We need a cover over the left drive motor of a gantry, to keep wet metal dust off the motor and fingers off its wires. It should come off without unplugging or threading any cable.

Datum: the deck's top and the front face of the upright behind the motor. x runs toward the table from midway between the fixing holes, y forward.

- Upright: 20 mm thick, with 4.5 mm holes at x ±40, z 40. M4 x 25 screws come through from behind.
- Motor: 56.4 mm square, 76 high, axis at x 13, y 49. Its leads leave toward −x and need about 25 mm to bend.
- Sensor at x −19, y 86, with a nut 15 mm across its corners on the deck.
- A 7.1 mm cable comes forward out of the upright at x −23, z 18.
- The deck spans x −64 to 62 and reaches forward to y 133.

500 a year.

A five-sided box that lifts straight up meets the wish for easy removal. It is 112 mm wide, 96 deep and 80 high, folded from one 1.5 mm blank of DC01, with the corners between the walls closed to 0.2 mm. Folding leaves a 3 mm notch at each corner of the top, where two bends meet, and an open one would let wet dust in. All four notches are therefore filled with neutral-curing silicone sealant after powder coating, pressed in from inside and wiped flush outside.

The contents set the sizes. The motor leaves 2.5 mm under the top. The sensor's nut reaches y 93.5, and the front wall's inside is at 94.5. The width leaves 39 mm beside the motor for its leads and stays on the deck.

The rear wall lies against the upright. Two clinch nuts, in 5.4 mm holes at z 40, take the screws from behind, so nobody has to hold a nut inside.

The cable needs a slot instead of a hole: 13 mm wide, open at the lower edge and 24.5 mm high. The cover drops over the cable and lifts off it again.

Laser cutting and folding need no tool of their own at this volume. The box is tumbled to dull its edges and powder coated.

The model, in OpenSCAD:

```openscad
// Left motor cover.

$fn = 96;

CLINCH_HOLE = 5.4;  // M4
CORNER_GAP = 0.2;
SHEET_T = 1.5;
// The cover. HOOD_X is the distance from the table's middle to midway between the fixing holes;
// LEFT_CABLE_AT is the cable's x from the table's middle, and its height above the deck.
HOOD_L = 112;
HOOD_W = 96;
HOOD_H = 80;
HOOD_X = 770;
HOOD_SCREWS = [-40, 40];
HOOD_SCREW_Z = 40;
LEFT_CABLE_AT = [-793, 18];

eps = 0.01;

module block(x0, x1, y0, y1, z0, z1) {
    translate([min(x0, x1), min(y0, y1), min(z0, z1)])
        cube([abs(x1 - x0), abs(y1 - y0), abs(z1 - z0)]);
}

module rounded(w, h, r) {
    offset(r) square([w - 2 * r, h - 2 * r], center = true);
}

// A trough outline with its two lower corners rounded about (+-x, z).
module trough(x, z, r, top) {
    hull() {
        for (s = [-1, 1])
            translate([s * x, z]) circle(r);
        translate([-x - r, z]) square([2 * (x + r), top - z]);
    }
}

// The section of a bent sheet: a floor with a wall at each end.
module folded(span, height, t) {
    difference() {
        trough(span / 2 - 2 * t, 2 * t, 2 * t, height);
        trough(span / 2 - 2 * t, 2 * t, t, height + 1);
    }
}

// A sheet on z = 0 with four walls folded up and closed corners, but for a notch of 2 t where two bends meet, which is filled with sealant after coating.
module pan(length, width, height, t, gap = CORNER_GAP) {
    rotate([90, 0, 0])
        linear_extrude(width - 4 * t, center = true) folded(length, height, t);
    rotate([90, 0, 90])
        linear_extrude(length - 4 * t, center = true) folded(width, height, t);
    for (s = [-1, 1]) {
        block(s * length / 2, s * (length / 2 - t), t + gap - width / 2, width / 2 - t - gap, 2 * t, height);
        block(-length / 2, length / 2, s * width / 2, s * (width / 2 - t), 2 * t, height);
    }
}

// Cuts an XZ outline through the wall at -y.
module wall_cut() {
    translate([0, -HOOD_W / 2 + SHEET_T + eps, 0])
        rotate([90, 0, 0])
            linear_extrude(SHEET_T + 2 * eps) children();
}

// Lying on its top; the wall at -y goes against the upright.
// The origin is the middle of the top's outer face: the brief's y is y + 48 here, and its z is 80 - z.
module motor_cover() {
    difference() {
        pan(HOOD_L, HOOD_W, HOOD_H, SHEET_T);
        wall_cut()
            for (x = HOOD_SCREWS)
                translate([x, HOOD_H - HOOD_SCREW_Z]) circle(d = CLINCH_HOLE);
    }
}

difference() {
    motor_cover();
    // drops over the cable
    wall_cut()
        translate([LEFT_CABLE_AT[0] + HOOD_X, HOOD_H])
            rounded(13, 2 * LEFT_CABLE_AT[1] + 13, 6);
}
```
